- First gear of a mini servo, on the motor's shaft. The motor is handled and fitted with the pinion already on it.
- Datum: the shaft's axis, z = 0 at the motor's front face. The motor's nose ends at z = 0.7.
- Shaft: Ø1, with a straight knurl 1.12 over its crests near the end, which lies at z = 2.05.
- Drives a brass wheel of 41 teeth, module 0.3, 20 degrees, shift -0.45, at 7.35 mm centres, between z = 1.15 and 1.85. The wheel can float 0.15 upward.
- The pinion passes up through a Ø3.5 hole in the deck, under a roof at z = 2.3.
- 2.7 mN m at stall, about 20,000 rpm, reversing often; greased.
- 50,000 a year.

The wheel's pitch radius is 6.15 mm, so 1.2 mm is left for the pinion, which makes 8 teeth. I shift them outward by 0.45 module to limit undercut and to match the wheel. Over the tips it measures 3.21 mm and passes through the 3.5 mm hole while on the motor.

The teeth carry only 2.7 mN m / 1.2 mm = 2.3 N, so brass is strong enough, and it turns and hobs quickly. It also gives way to the shaft's knurl: the plain 1 mm bore is pressed over the 1.12 mm crests, which cut their own grooves and hold when the motor reverses. Between bore and tooth roots 0.46 mm of metal is left for that.

I make it 1.2 mm long, from z = 0.85 to the shaft's end. It stays 0.15 mm off the motor's nose and reaches past the wheel on both sides. Both ends are chamfered 0.1 mm.

The part in FreeCAD (millimetres):

```python
"""Motor pinion. z = 0 here is its lower end, which lies at z = 0.85 from the motor's front face."""

import math
import FreeCAD as App
import Part
from FreeCAD import Vector


class Teeth:
    """Involute teeth. shift and trim, by which the tips are turned down, are in modules; backlash is taken off the tooth's thickness."""

    def __init__(self, module, count, shift, backlash, trim=0, pressure_angle=20):
        self.module = module
        self.count = count
        self.shift = shift
        self.backlash = backlash
        self.trim = trim
        self.pressure_angle = pressure_angle

    @property
    def pitch_r(self):
        return self.module * self.count / 2

    @property
    def tip_r(self):
        return self.pitch_r + self.module * (1 + self.shift - self.trim)

    @property
    def root_r(self):
        return self.pitch_r - self.module * (1.25 - self.shift)


MODULE = 0.3
SHIFT = 0.45  # pinions outward and wheels inward, against undercut
MOTOR_PINION = Teeth(MODULE, 8, SHIFT, 0.01, 0.1)
EDGE = 0.1  # chamfer of the small gears
MOTOR_PINION_L = 1.2
MOTOR_SHAFT_D = 1


def polar(radius, degrees):
    return Vector(radius * math.cos(math.radians(degrees)), radius * math.sin(math.radians(degrees)), 0)


def arc(radius, start, end):
    return Part.Arc(polar(radius, start), polar(radius, (start + end) / 2), polar(radius, end)).toShape()


def spline(points):
    curve = Part.BSplineCurve()
    curve.interpolate(points)
    return curve.toShape()


def gear_outline(teeth, tip_r=None):
    """All teeth of a gear, the first one centred on +x."""
    tip_r, pressure = tip_r or teeth.tip_r, math.radians(teeth.pressure_angle)
    base_r = teeth.pitch_r * math.cos(pressure)
    thickness = teeth.module * (math.pi / 2 + 2 * teeth.shift * math.tan(pressure)) - teeth.backlash

    def half_tooth(r):
        roll = math.acos(min(base_r / r, 1))
        return math.degrees(thickness / (2 * teeth.pitch_r) + math.tan(pressure) - pressure - math.tan(roll) + roll)

    foot_r = max(base_r, teeth.root_r)
    radii = [foot_r + (tip_r - foot_r) * f for f in (0, 0.15, 0.4, 0.7, 1)]
    step, foot, tip = 360 / teeth.count, half_tooth(foot_r), half_tooth(tip_r)
    edges = []
    for middle in (k * step for k in range(teeth.count)):
        if foot_r > teeth.root_r:
            edges.append(Part.makeLine(polar(teeth.root_r, middle - foot), polar(foot_r, middle - foot)))
        edges.append(spline([polar(r, middle - half_tooth(r)) for r in radii]))
        edges.append(arc(tip_r, middle - tip, middle + tip))
        edges.append(spline([polar(r, middle + half_tooth(r)) for r in reversed(radii)]))
        if foot_r > teeth.root_r:
            edges.append(Part.makeLine(polar(foot_r, middle + foot), polar(teeth.root_r, middle + foot)))
        edges.append(arc(teeth.root_r, middle + foot, middle + step - foot))
    return Part.Face(Part.Wire(edges))


def turned(*points):
    """A half section (radius, z), revolved about z."""
    corners = [Vector(r, 0, z) for r, z in points]
    half = Part.Face(Part.makePolygon(corners + corners[:1]))
    return half.revolve(Vector(0, 0, 0), Vector(0, 0, 1), 360)


def pinion_profile(teeth, length):
    """A pinion blank's outside from z = 0 up. The teeth run from end to end."""
    end = [(teeth.tip_r, length - EDGE), (teeth.tip_r - EDGE, length)]
    return [(teeth.tip_r - EDGE, 0), (teeth.tip_r, EDGE), *end]


teeth = MOTOR_PINION
bore_d = MOTOR_SHAFT_D
length = MOTOR_PINION_L
profile = pinion_profile(teeth, length)

blank = turned((bore_d / 2, 0), *profile, (bore_d / 2, length))
# the seam of the turned faces goes into a gap between teeth
blank.rotate(Vector(0, 0, 0), Vector(0, 0, 1), 180 / teeth.count)
gear = gear_outline(teeth, teeth.tip_r + 0.01).extrude(Vector(0, 0, length))

result = blank.common(gear)
Part.show(result)
```
